Design the seat of a shower stool, 100,000 a year. It lies on two crossed 25 mm tubes.

Datum: the middle of the crossing, at the upper tube's centre line; x runs along the seat.
- Tubes run at ±40.5° to x. Both are straight at height 0 from 116 to 170 mm out, then bend down at 55 mm radius. The upper one is also straight between; the lower one dips 30 mm at the middle.
- M6 screws come up at the middle and 140 mm out on each arm. Their inserts are 12.7 mm long, need an 8.0 mm hole, and have a 12 × 1.5 mm flange that lies on the tube.
- Top: under 75 mm above datum at the middle. Plan: 400 × 250 to 600 × 400 mm.

Load: 2,250 N. Warm soapy water must drain off. Provide two handholds of 100 × 25 mm or more, and parking for a hand shower with a 15 mm hose. No tubes or screws may show on top.

A closed hollow shell in HDPE gives depth without wet ribs, and extrusion blow moulding makes it fast enough for 100,000 a year. The wall is 3 mm, with 1.5° draft and rounded edges so that the parison stretches evenly. The blow needle leaves a 4 mm hole in one end, 44 mm above datum. A rubber plug must close it, or shower water gets into the hollow.

The underside has a channel for each tube, with 0.1 mm of play at the sides and flanks that flare by 5° to leave the mould. The channels set the crossing angle and take the weight directly. Five blind sockets hold the inserts. They reach up to the top skin and are welded to it, 4.5 mm thick, so they also prop it on the tubes. Four cones prop the top skin on the lower one, between drains and slots.

The top rises about 30 mm toward the ends, so water runs to twelve drains with 8 mm throats. A raised, rippled panel gives grip. Slots of about 110 × 30 mm are the handholds, and two keyhole notches with 18 mm mouths take the hose. One long edge has two half-round reliefs underneath.

CAD program (build123d, mm):

```python
"""Seat. The origin is on the floor, 322 mm below the brief's datum."""

import math
import random
from functools import cache
from build123d import *

ON_FLOOR = (Align.CENTER, Align.CENTER, Align.MIN)
HANGING = (Align.CENTER, Align.CENTER, Align.MAX)
sin = lambda degrees: math.sin(math.radians(degrees))
cos = lambda degrees: math.cos(math.radians(degrees))
tan = lambda degrees: math.tan(math.radians(degrees))
SEAT_L, SEAT_W, SEAT_END_W, SEAT_CORNER = 506, 284, 252, 16
SEAT_TOP, TOP_R = 352, 950  # the top's lowest line, and its curve
SEAT_UNDER, UNDER_R = 312, 695
RIM_TOP_R, RIM_UNDER_R = 12.5, 7
DRAFT, DRAFT_H, DRAFT_PLANE = 1.5, 100, Plane.XY.offset(SEAT_UNDER - 10)  # outlines are drawn on this plane
WALL = 3
PANEL_L, PANEL_W, PANEL_END_W, PANEL_CORNER, PANEL_H, PANEL_EDGE = 346, 235, 215, 8, 1.2, 3.5
GRAIN_L, GRAIN_W, GRAIN_H, GRAIN_PITCH, GRAIN_LEAN = 9, 3.2, 0.3, (10.5, 5.5), 35
SLOT_X, SLOT_L, SLOT_W, SLOT_CORNER, SLOT_EDGE = 213, 108, 28, 12, 6
NOTCH_X, NOTCH_Y, NOTCH_D, NOTCH_MOUTH, NOTCH_JAW, NOTCH_EDGE = 221, 94, 25, 15, 10, 5
DRAIN_D, DRAIN_EDGE = 8, 3.5
DRAIN_TAPER, DRAIN_L = 2.5, 55  # the drains widen downward
DRAINS = sorted({(i * x, j * y) for x, y in [(45, 0), (0, 51), (44, 85), (83, 33)] for i in (1, -1) for j in (1, -1)})
PROP_X, PROP_Y, PROP_D, PROP_TAPER, PROP_EDGE, PROP_WELD = 135, 40, 16, 10, 2, 4.5  # four cones carry the top skin between drains and slots
RELIEF_Z, RELIEF_D, RELIEF_EDGE = 317, 28, 4  # in line with the screws
CHANNEL_PLAY, CHANNEL_FLARE, CHANNEL_EDGE = 0.1, 5, 5  # the tubes' beds
SOCKET_D, SOCKET_RECESS_D = 8, 12.2  # the hole for a standard M6 heat-set insert, 0.7 under its knurls, and the seat of its flange
BLOW_D, BLOW_Z = 4, 366  # the blow needle's hole in one end
TUBE_D, TUBE_Z, BEND_R = 25, 322, 55
DIAGONAL, STANCE, SPLAY = 40.5, 230, 1  # the feet stand STANCE from the middle
SADDLE_T = 2.5
DIP = TUBE_D + 2 * SADDLE_T  # two saddle washers lie back to back between the tubes
DIP_FLAT, DIP_ANGLE = 50, 24  # the lower tube is cranked under the upper one instead of both being dented
SCREW_AT = 140
LEG_BOTTOM = 12
LEAD_IN = 0.6
PLUG_HEAD = 3
PLUG_GAP = 1
TUBE_END = LEG_BOTTOM + PLUG_GAP + PLUG_HEAD
FOOT_D = 56
INSERT_FLANGE = 1.5
LEG_FRAME = Pos(-STANCE, 0, FOOT_D / 2 * sin(SPLAY)) * Rot(0, SPLAY, 0)
TURNS = [DIAGONAL, 180 - DIAGONAL, 180 + DIAGONAL, -DIAGONAL]
UPPER, LOWER = Rot(0, 0, -DIAGONAL), Rot(0, 0, DIAGONAL)
SCREWS = [Rot(0, 0, turn) * Pos(-SCREW_AT, 0, TUBE_Z) for turn in TURNS]  # on the tubes' centre lines
RELIEFS = [Pos(s * SCREW_AT * cos(DIAGONAL), -SCREW_AT * sin(DIAGONAL), RELIEF_Z) * Rot(90, 0, 0) for s in (1, -1)]
BLOW_HOLE = Pos(SEAT_L / 2 - 1, 0, BLOW_Z) * Rot(0, 90, 0)
SOCKETS = [place * Pos(0, 0, TUBE_D / 2) for place in [*SCREWS, Pos(0, 0, TUBE_Z)]]


def tube_corners(dip):
    """The corners of a U-tube's centre line, from end to end; its middle lies lower by dip."""
    end = (LEG_FRAME * Pos(0, 0, TUBE_END)).position
    half = [end, Vector(end.X + (TUBE_Z - end.Z) * tan(SPLAY), 0, TUBE_Z)]
    if dip:
        low = DIP_FLAT / 2 + BEND_R * tan(DIP_ANGLE / 2)
        half += [Vector(-low - dip / tan(DIP_ANGLE), 0, TUBE_Z), Vector(-low, 0, TUBE_Z - dip)]
    return half + [Vector(-p.X, 0, p.Z) for p in reversed(half)]


def barrel(length, width, end_width, corner):
    """An outline with straight ends and bowed sides."""
    with BuildSketch() as outline:
        with BuildLine():
            for s in (1, -1):
                ThreePointArc((-length / 2, s * end_width / 2), (0, s * width / 2), (length / 2, s * end_width / 2))
                Line((s * length / 2, -end_width / 2), (s * length / 2, end_width / 2))
        make_face()
        fillet(outline.vertices(), corner)
    return outline.sketch


def trough(height, radius, rise=0):
    """All that lies above one of the seat's curves, once that is raised by rise."""
    return Pos(0, 0, height + radius) * Rot(90, 0, 0) * Solid.make_cylinder(radius - rise, 2 * SEAT_W, Plane.XY.offset(-SEAT_W))


def channel(dip, inset):
    """The bed of one U-tube: round at the crown, flaring downward."""
    r = TUBE_D / 2 + CHANNEL_PLAY + inset
    start, *corners, end = [p - Vector(0, 0, CHANNEL_PLAY) for p in tube_corners(dip)]
    with BuildPart() as bed:
        with BuildLine() as path:
            FilletPolyline(start, *corners, end, radius=BEND_R)
        with BuildSketch(Plane(start, x_dir=(0, 1, 0), z_dir=corners[0] - start)):
            with BuildLine():
                x, y = r * cos(CHANNEL_FLARE), r * sin(CHANNEL_FLARE)
                ThreePointArc((-x, y), (0, r), (x, y))
                foot = x + (y + TUBE_D) * tan(CHANNEL_FLARE)
                Polyline((x, y), (foot, -TUBE_D), (-foot, -TUBE_D), (-x, y))
            make_face()
        sweep(path=path.wire())
    return bed.part


def top_at(x):
    """The height of the seat's top at x."""
    return SEAT_TOP + TOP_R - math.sqrt(TOP_R ** 2 - x ** 2)


def openings(inset):
    """Cutters for the hand slots and for the keyhole notches; both widen upward."""
    with BuildSketch(DRAFT_PLANE) as slots:
        with GridLocations(2 * SLOT_X, 0, 2, 1):
            RectangleRounded(SLOT_W + 2 * inset, SLOT_L + 2 * inset, SLOT_CORNER + inset)
    with BuildSketch() as keyhole:
        with Locations((NOTCH_X, NOTCH_Y)):
            Circle(NOTCH_D / 2 + inset)
            Rectangle(2 * NOTCH_D, NOTCH_MOUTH + 2 * inset, align=(Align.MIN, Align.CENTER))
        fillet(keyhole.vertices().group_by(Axis.X)[-2], NOTCH_JAW - inset)
    with BuildSketch(DRAFT_PLANE) as notches:
        with PolarLocations(0, 2):
            add(keyhole.sketch)
    return [extrude(outline.sketch, amount=DRAFT_H, dir=(0, 0, 1), taper=-DRAFT) for outline in (slots, notches)]


def socket_pins(inset):
    """What forms the inserts' blind sockets. Each is welded to the top skin, which it props on the tube."""
    pins = []
    for place in SOCKETS:
        depth = top_at(place.position.X) + PANEL_H - PROP_WELD - place.position.Z + inset
        bore, recess = SOCKET_D / 2 + inset, SOCKET_RECESS_D / 2 + 2 * inset
        shoulder = [(recess, INSERT_FLANGE - 1.8 * inset), (bore, INSERT_FLANGE + 1.2 * inset)]  # inside, the skin drapes over it as a cone
        with BuildPart() as pin:
            with BuildSketch(Plane.XZ) as section:
                Polygon((0, -TUBE_D / 2), (recess, -TUBE_D / 2), *shoulder, (bore, depth), (0, depth), align=None)
                fillet(section.vertices().sort_by_distance((bore, depth))[0], LEAD_IN)
            revolve(axis=Axis.Z)
        pins.append(place * pin.part)
    return pins


def props(inset):
    """What forms the cones that rise from the underside and weld to the top skin."""
    tip = PROP_D / 2 - (WALL + PROP_WELD) * tan(PROP_TAPER) + inset
    with BuildPart() as cones:
        with Locations((0, 0, top_at(PROP_X) + PANEL_H + WALL)), GridLocations(2 * PROP_X, 2 * PROP_Y, 2, 2):
            Cone(tip + DRAIN_L * tan(PROP_TAPER), tip, DRAIN_L, align=HANGING)
        add(trough(SEAT_TOP, TOP_R, PANEL_H - PROP_WELD + inset), mode=Mode.SUBTRACT)
        fillet(cones.edges(Select.NEW), PROP_EDGE + inset)
    return cones.part


def panel(inset):
    """The raised field in the middle of the seat."""
    with BuildPart() as field:
        with BuildSketch(DRAFT_PLANE):
            add(barrel(PANEL_L - inset / 2, PANEL_W - inset / 2, PANEL_END_W - inset / 2, PANEL_CORNER))
        extrude(amount=DRAFT_H)
        add(trough(SEAT_TOP, TOP_R, -inset - WALL), mode=Mode.INTERSECT)
        add(trough(SEAT_TOP, TOP_R, PANEL_H - inset), mode=Mode.SUBTRACT)
        fillet(field.faces().sort_by(SortBy.AREA)[-2:].sort_by(Axis.Z)[-1].edges(), PANEL_EDGE)
    return field.part


@cache
def seat_skin(inset=0):
    """The seat as a solid; with the wall as inset, the air inside it."""
    tight = lambda radius: radius - inset + inset * (6.5 - radius) / 8  # tight corners are rounded more fully inside
    slots, notches = openings(inset)
    raised, sockets, cones = panel(inset), socket_pins(inset), props(inset)
    beds = [UPPER * channel(0, inset), LOWER * channel(DIP, inset)]
    with BuildPart() as seat:
        with BuildSketch(DRAFT_PLANE):
            add(barrel(SEAT_L, SEAT_W, SEAT_END_W, SEAT_CORNER))
            offset(amount=-inset)
        extrude(amount=DRAFT_H, taper=DRAFT)
        add(trough(SEAT_UNDER, UNDER_R, inset), mode=Mode.INTERSECT)
        add(trough(SEAT_TOP, TOP_R, -inset), mode=Mode.SUBTRACT)
        for side, radius in ((1, RIM_TOP_R), (0, RIM_UNDER_R)):
            fillet(seat.faces().sort_by(SortBy.AREA)[-2:].sort_by(Axis.Z)[side].edges(), radius - inset)
        for cutter, radius in ((slots, SLOT_EDGE), (notches, NOTCH_EDGE)):
            add(cutter, mode=Mode.SUBTRACT)
            fillet(seat.edges(Select.NEW), tight(radius))
        add(raised)
        with Locations(BLOW_HOLE * Pos(0, 0, inset)):
            Cylinder(BLOW_D / 2 + WALL - inset, 3 * WALL + inset, align=HANGING)
        if inset:
            fillet(seat.edges(Select.NEW), 2)
        with Locations(*[(x, y, top_at(x) + PANEL_H + WALL) for x, y in DRAINS]):
            neck = DRAIN_D / 2 - (WALL + DRAIN_EDGE) * tan(DRAIN_TAPER) + inset
            Cone(neck + DRAIN_L * tan(DRAIN_TAPER), neck, DRAIN_L, align=HANGING, mode=Mode.SUBTRACT)
        fillet(seat.edges(Select.NEW), tight(DRAIN_EDGE))
        add(cones, mode=Mode.SUBTRACT)
        mouths = seat.edges(Select.NEW).filter_by_position(Axis.Z, SEAT_UNDER, SEAT_TOP)
        welds = seat.edges(Select.NEW) - mouths
        fillet(mouths, tight(CHANNEL_EDGE))
        if inset:
            fillet(welds, inset / 2)
        add(beds, mode=Mode.SUBTRACT)
        fillet(seat.edges(Select.NEW), tight(CHANNEL_EDGE))
        with Locations(*RELIEFS):
            Cylinder(RELIEF_D / 2 + inset, SEAT_W / 2, align=ON_FLOOR, mode=Mode.SUBTRACT)
        fillet(seat.edges(Select.NEW), tight(RELIEF_EDGE))
        add(sockets, mode=Mode.SUBTRACT)
        if inset:
            welds = seat.edges(Select.NEW).filter_by_position(Axis.Z, TUBE_Z + TUBE_D, TUBE_Z + DRAFT_H)
            fillet(welds, inset / 4)
    return seat.part


def grain():
    """Low ripples in staggered rows, which keep the wet panel from being slippery."""
    with BuildPart() as ripple:
        with BuildSketch():
            Polygon((GRAIN_L / 2, 0), (0, GRAIN_W / 2), (-GRAIN_L / 2, 0), (0, -GRAIN_W / 2), align=None)
        loft([*ripple.pending_faces, Vertex(0, 0, GRAIN_H + 0.1)], ruled=True)
    scatter, places = random.Random(1), []
    for row in range(-20, 21):
        for column in range(-16, 17):
            x, y = GRAIN_PITCH[0] * (column + (-1) ** row / 4) + scatter.uniform(-0.6, 0.6), GRAIN_PITCH[1] * row + scatter.uniform(-0.6, 0.6)
            side = PANEL_W / 2 - (PANEL_W - PANEL_END_W) / 2 * (2 * x / PANEL_L) ** 2
            if abs(x) < PANEL_L / 2 - GRAIN_L and abs(y) < side - 2 * GRAIN_W and min(math.dist((x, y), hole) for hole in DRAINS) > DRAIN_D + GRAIN_L / 2:
                tilt = math.degrees(math.asin(x / TOP_R))
                places.append(Pos(x, y, top_at(x) + PANEL_H - 0.1) * Rot(0, -tilt, scatter.uniform(-GRAIN_LEAN, GRAIN_LEAN)))
    return [place * ripple.part for place in places]


outside, air, ripples = seat_skin(0), seat_skin(WALL), grain()
with BuildPart() as seat:
    add(outside, clean=False)
    add(air, clean=False, mode=Mode.SUBTRACT)
    add(ripples, clean=False)

result = seat.part
```
